Stacks of boards leave a machine through gates, and each gate has a post on either side that holds and protects a light-curtain bar. The bar is 35 × 35 × 1,200 mm and is fixed by two M5 screws 1,218 mm apart, its middle 935 mm above the floor. It looks across the lane and must survive a brush from a stack. The post stands on a 12 mm foot and carries a cross bar on an 8 mm cap plate, whose underside is at 1,822 mm. Some posts hold a stop button on the side away from the machine, with M5 screws 88 mm apart around a height of 1,300 mm. Some also have a sensor arm welded across the back, 325 mm above the floor. Left and right posts should be the same part; 240 a year.

A channel open toward the lane gives the curtain its view and guards it on both sides. It is laser-cut from 5 mm S235 and folded to 70 mm deep, 80 mm wide and 1,810 mm high. The bar screws to the inside of the web, and the flanges stand 30 mm beyond its face, so a stack touches steel first.

A closed tube would need a long window cut in it, and fitting the bar would be awkward.

The curtain's two holes are tapped M5 in the web. The stop button's pair is tapped in both flanges, so one part serves either side of either gate. Both flanges also have a 12 × 110 mm slot near the top. Foot and cap are welded on before powder coating.

CAD program (build123d, mm):

```python
"""Gate post. z = 0 is the top of its foot, 12 mm above the floor."""

from build123d import *

def grid(us, vs):
    return [(u, v) for u in us for v in vs]


def pair(middle, spacing):
    return [middle - spacing / 2, middle + spacing / 2]


def bend_radius(thickness):
    return thickness if thickness < 6 else 1.5 * thickness


FLOOR_PLATE = (140, 140, 12)
GATE_POST = (70, 80, 5)
GATE_H = 1822
CURTAIN = (35, 1200, 35)
CURTAIN_Z = 935
GATE_STOP, GATE_STOP_AT = (56, 70, 55), (5, 1300)  # on the far side of each outer post
X, Y, Z = Vector(1, 0, 0), Vector(0, 1, 0), Vector(0, 0, 1)
WAY = {"X": X, "Y": Y, "Z": Z}
CUT, MIDDLE = Mode.SUBTRACT, [(0, 0)]


def across(axis, level):
    return {"X": Plane.YZ.offset(level), "Y": Plane.XZ.offset(-level), "Z": Plane.XY.offset(level)}[axis]


def pull(sketch, axis, a, b, mode=Mode.ADD):
    extrude(sketch.sketch, amount=b - a, dir=WAY[axis], mode=mode)


def slab(axis, a, b, w, h, at=MIDDLE, r=0, mode=Mode.ADD):
    with BuildSketch(across(axis, a)) as s, Locations(*at):
        RectangleRounded(w, h, r) if r else Rectangle(w, h)
    pull(s, axis, a, b, mode)


def rod(axis, a, b, d, at=MIDDLE, mode=Mode.ADD):
    with BuildSketch(across(axis, a)) as s, Locations(*at):
        Circle(d / 2)
    pull(s, axis, a, b, mode)


def hole(axis, a, b, d, at=MIDDLE):
    rod(axis, a, b, d, at, CUT)


def fold(axis, a, b, thickness, middle_line):
    with BuildSketch(across(axis, a)) as s:
        with BuildLine():
            FilletPolyline(*middle_line, radius=bend_radius(thickness) + thickness / 2)
        trace(line_width=thickness)
    pull(s, axis, a, b)


def ears(size, at=(0, 0)):
    """The two screws of a unit that is fixed by a lug at each end."""
    return grid([at[0]], pair(at[1], size[1] + 18))


def shifted(points, du=0, dv=0):
    return [(u + du, v + dv) for u, v in points]


def channel(size, high):
    """An upright folded channel, open toward +x."""
    deep, wide, t = size
    x, y = (t - deep) / 2, (wide - t) / 2
    fold("Z", 0, high, t, [(deep / 2, -y), (x, -y), (x, y), (deep / 2, y)])


(deep, wide, _), floor = GATE_POST, FLOOR_PLATE[2]
with BuildPart() as p:
    channel(GATE_POST, GATE_H - floor)  # its flanges shield the light curtain from the stacks
    hole("X", -deep, 0, 5, ears(CURTAIN, (0, CURTAIN_Z - floor)))
    hole("Y", -wide, wide, 5, shifted(ears(GATE_STOP, GATE_STOP_AT), 0, -floor))
    slab("Y", -wide, wide, 12, 110, [(0, GATE_H - floor - 75)], r=5, mode=CUT)

result = p.part
```
